A hose guide rides above the torch bracket of a spraying robot. This piece joins the two, past the wrist.

The datum is where the bend axis crosses the upright tool axis; x is level, z up, in mm.
- The bracket offers a flat side with M6 threads at (−138, −176) and (−96, −176).
- The guide's side lies in the same plane, with M6 threads at (−140, −16) and (−145, 11). Above them a bar is screwed to that side; its foot runs from (−171, 27) to (−136, 33).
- A snagged hose pulls with 200 N, square to that plane, at (−185, 228).
- A column fills the space from x = −76 toward the axis, for z below −164.
- The wrist's nose has a radius of 63 about the datum.

It moves with the tool, in metal dust. One per robot, 400 robots a year.

Both faces lie in one plane, so a flat plate joins them without a bend or a weld. I laser-cut it and drill the four 6.6 mm holes.

The pull acts square to the plate, its weak way, and that sets the thickness. Between column and guide the stem narrows to a neck about 20 mm wide. At its lower end, z = −115, the neck is 21 mm wide and the lever is 343 mm. With 12 mm plate the bending stress is 200 × 343 / (21 × 12² / 6) = 136 MPa. The hose also pulls some 90 mm to one side, which adds about 25 MPa of twist. S355 leaves a factor of about 2.5.

The inner edge runs at x = −84, 8 mm off the column, then curves away from the wrist. Both ends widen round their screws, and large radii lead into the neck.

The part in CadQuery (millimetres):

```python
"""Guide stem, laid flat from the brief's datum: x is the brief's x, y its z. The screw heads bear on z = 0; the face at z = 12 lies on bracket and guide."""

import math
import cadquery as cq

CLEARANCE = {3: 3.4, 4: 4.5, 5: 5.5, 6: 6.6, 8: 9, 10: 11, 12: 13.5}

GUIDE_LEAN = 9
GUIDE = (-143, -37)
STEM_THICK = 12
# corners (x, y, corner radius)
STEM_OUTLINE = ((-150, -200, 4), (-84, -200, 4), (-84, -80, 200), (-124, 30, 4), (-164, 22, 4), (-154, -30, 4), (-118, -38, 10), (-105, -82, 100), (-105, -125, 20), (-150, -166, 4))
STEM_BOLTS = [(-96, -176), (-138, -176)]
GUIDE_BOLTS = [(6, 20), (6, 48)]  # along the leaning guide


def on_guide(x, y):
    """A point of the guide, as the stem has it."""
    lean = math.radians(GUIDE_LEAN)
    return (
        GUIDE[0] + x * math.cos(lean) - y * math.sin(lean),
        GUIDE[1] + x * math.sin(lean) + y * math.cos(lean),
    )


piece = (
    cq.Workplane("XY")
    .polyline([(x, y) for x, y, _ in STEM_OUTLINE])
    .close()
    .extrude(STEM_THICK)
)
for x, y, radius in STEM_OUTLINE:
    piece = piece.edges(cq.selectors.NearestToPointSelector((x, y, STEM_THICK / 2))).fillet(radius)

result = (
    piece.faces(">Z")
    .workplane(origin=(0, 0, 0))
    .pushPoints(STEM_BOLTS + [on_guide(x, y) for x, y in GUIDE_BOLTS])
    .hole(CLEARANCE[6])
)
```
